Needed: a cross member that ties the two sides of a cabinet's welded base frame together at front and rear, low down and under the deck, four to a cabinet and 160 a year. It fits between two side tubes, 60 mm square with 5 mm corners, whose facing sides are 965 mm apart, and it is welded to them all round before the frame is coated and baked. A 3 mm floor plate, fitted before coating, lies on top of the lower two. A fitter may stand on the middle of it with 1,000 N.

Welding all round to two flat tube sides suits a tube of the same 60 mm width, so this is S235 square tube, 60 x 60 x 3, sawn square to 965 mm. Its faces then lie flush with the side tubes.

A fitter on the middle gives 1,000 x 965 / 4 = 241 N m. Over a section modulus of about 11,900 mm³ that is 20 MPa, so the wall could be thinner for strength alone; 3 mm matches its neighbours and welds easily.

Both ends are closed by the side tubes. Trapped air would swell as the last weld is made and blow through the molten metal, and again in the coating oven. One 6.6 mm hole through one wall, at mid-length, lets it out. In the middle the hole is as far as it can be from both welds, and the piece can be fitted either way round. On the lower two the hole must face down, because the floor plate would cover it on top.

CAD program (OpenSCAD, mm):

```openscad
// End rail.

$fn = 96;

SHEET = 1.5;
// left between two skins, and between a skin and the welded frame, which may be 3 off; shims fill both at the screws
SEAM = 2;
WELD_GAP = 4;
BAY = 550;  // half width of header and bay
BASE = BAY - SEAM;  // half width of counter, surround and plinth
TUBE = 60;
TUBE_WALL = 3;
TUBE_R = 5;
RAIL_X = BASE - SHEET - WELD_GAP - TUBE / 2;
eps = 0.01;

module rounded(w, h, r) {
    offset(r = r) square([w - 2 * r, h - 2 * r], center = true);
}

module tube(length) {
    difference() {
        linear_extrude(length) rounded(TUBE, TUBE, TUBE_R);
        translate([0, 0, -eps])
            linear_extrude(length + 2 * eps)
                rounded(TUBE - 2 * TUBE_WALL, TUBE - 2 * TUBE_WALL, TUBE_R - TUBE_WALL);
    }
}

// Lets the air out of a tube that is welded shut.
module vent(z) {
    translate([0, 0, z]) rotate([-90, 0, 0]) cylinder(d = 6.6, h = TUBE);
}

module end_rail() {
    difference() {
        tube(2 * RAIL_X - TUBE);
        vent(RAIL_X - TUBE / 2);
    }
}

end_rail();
```
